Where the rod leaves a balancing cylinder, one part must guide it, hold the oil in and keep dirt out. The datum is the outer face of the cylinder's head.

- Head: 110 mm across, bore 60 mm, eight M8 screws on a 92 mm circle.
- Oil enters that bore through M18 ports centred 24 mm inside the face, and must flow freely.
- The piston comes to 24 mm inside the face.
- Rod: 30 mm; its sealing surface ends 22 mm outside the face when it is fully in.
- To be housed: a bush 30 × 40 × 25 mm, a rod seal 30 × 38 × 7, a wiper 30 × 40 × 7 and an O-ring of 2.5 mm cord.
- A bellows cuff, 50 mm in bore and 9 mm wide, is clipped on outside.
- Pressure: up to 250 bar. 1,500 a year.

Everything here is round and must share one axis, so the part is turned from C45 and only its screw holes are drilled.

- From the oil outward come the bush, the seal, a 4 mm land bored 30.4 mm that the rod doesn't touch, and the wiper. They fill 43 mm, from 22 mm inside the face to 21 mm outside, just within both limits.
- The 60 mm spigot, with its O-ring, ends at 14 mm, 1 mm short of the ports. The bush's last 8 mm sit in a 50 mm stub, and the 5 mm ring round it lets the oil pass.
- Pressure pushes with 2,121 mm² × 25 N/mm² = 53 kN. On the 12 mm flange, counted as a plain strip from spigot to screws, that makes about 190 N/mm².
- The 50 mm nose is 9 mm long for the cuff.

The part in FreeCAD (millimetres):

```python
"""Gland."""

import math
import FreeCAD as App
import Part
from FreeCAD import Vector

CORD = 2.5


class BARREL:
    bore = 60


class HEAD:
    d = 110
    circle = 92
    screw = (8, 80)


class GLAND:
    spigot = 14
    stub = (50, 8)
    flange = 12
    nose = (50, 9)
    bush = (40, 25)
    seal = (30, 38, 7)
    wiper = (30, 40, 7)


LAND_PLAY = 0.4
ROD = 30


def polar(radius, angle, about=(0, 0)):
    return about[0] + radius * math.cos(math.radians(angle)), about[1] + radius * math.sin(math.radians(angle))


def circle_of(diameter, count, start=0, about=(0, 0)):
    return [polar(diameter / 2, start + 360 * k / count, about) for k in range(count)]


def turned(profile):
    """A body of revolution through (radius, z), about the z axis."""
    points = [Vector(r, 0, z) for r, z in profile]
    face = Part.Face(Part.makePolygon(points + points[:1]))
    return face.revolve(Vector(0, 0, 0), Vector(0, 0, 1), 360)


CLEARANCE = {3: 3.4, 4: 4.5, 5: 5.5, 6: 6.6, 8: 9, 10: 11, 12: 13.5, 16: 17.5, 24: 25}


def ring_groove(diameter, z):
    """Profile points of an O-ring's groove in a spigot, rising."""
    land, root, half = diameter / 2, diameter / 2 - 0.8 * CORD, 0.66 * CORD
    return [(land, z - half), (root, z - half), (root, z + half), (land, z + half)]


GLAND_SCREWS = circle_of(HEAD.circle, 8, 22.5)
GLAND_FOOT, GLAND_TOP = -GLAND.spigot - GLAND.stub[1], GLAND.flange + GLAND.nose[1]
GLAND_RING, ROD_SEAL_AT, WIPER_AT = -7, GLAND_FOOT + GLAND.bush[1] + GLAND.seal[2], GLAND_TOP - GLAND.wiper[2]
GLAND_OUTSIDE = [(GLAND.stub[0] / 2, GLAND_FOOT), (GLAND.stub[0] / 2, -GLAND.spigot), (BARREL.bore / 2 - 1, -GLAND.spigot), (BARREL.bore / 2 - 0.03, 1 - GLAND.spigot), (BARREL.bore / 2 - 0.03, 0),
                 (HEAD.d / 2 - 2, 0), (HEAD.d / 2 - 2, GLAND.flange), (GLAND.nose[0] / 2, GLAND.flange), (GLAND.nose[0] / 2, GLAND_TOP)]
GLAND_INNER = [(GLAND.bush[0] / 2 + 0.5, GLAND_FOOT), (GLAND.bush[0] / 2, GLAND_FOOT + 0.5), (GLAND.bush[0] / 2, GLAND_FOOT + GLAND.bush[1]), (GLAND.seal[1] / 2, GLAND_FOOT + GLAND.bush[1]),
               (GLAND.seal[1] / 2, ROD_SEAL_AT), ((ROD + LAND_PLAY) / 2, ROD_SEAL_AT)]
GLAND_OUTER = [(GLAND.wiper[1] / 2 + 0.5, GLAND_TOP), (GLAND.wiper[1] / 2, GLAND_TOP - 0.5), (GLAND.wiper[1] / 2, WIPER_AT), ((ROD + LAND_PLAY) / 2, WIPER_AT)]
GLAND_HOLES = [Part.makeCylinder(CLEARANCE[HEAD.screw[0]] / 2, GLAND.flange + 2, Vector(x, y, -1)) for x, y in GLAND_SCREWS]

gland = turned([*GLAND_OUTSIDE[:4], *ring_groove(BARREL.bore - 0.06, GLAND_RING), *GLAND_OUTSIDE[4:], *GLAND_OUTER, *GLAND_INNER[::-1]])
gland = gland.cut(GLAND_HOLES)

result = gland
Part.show(result)
```
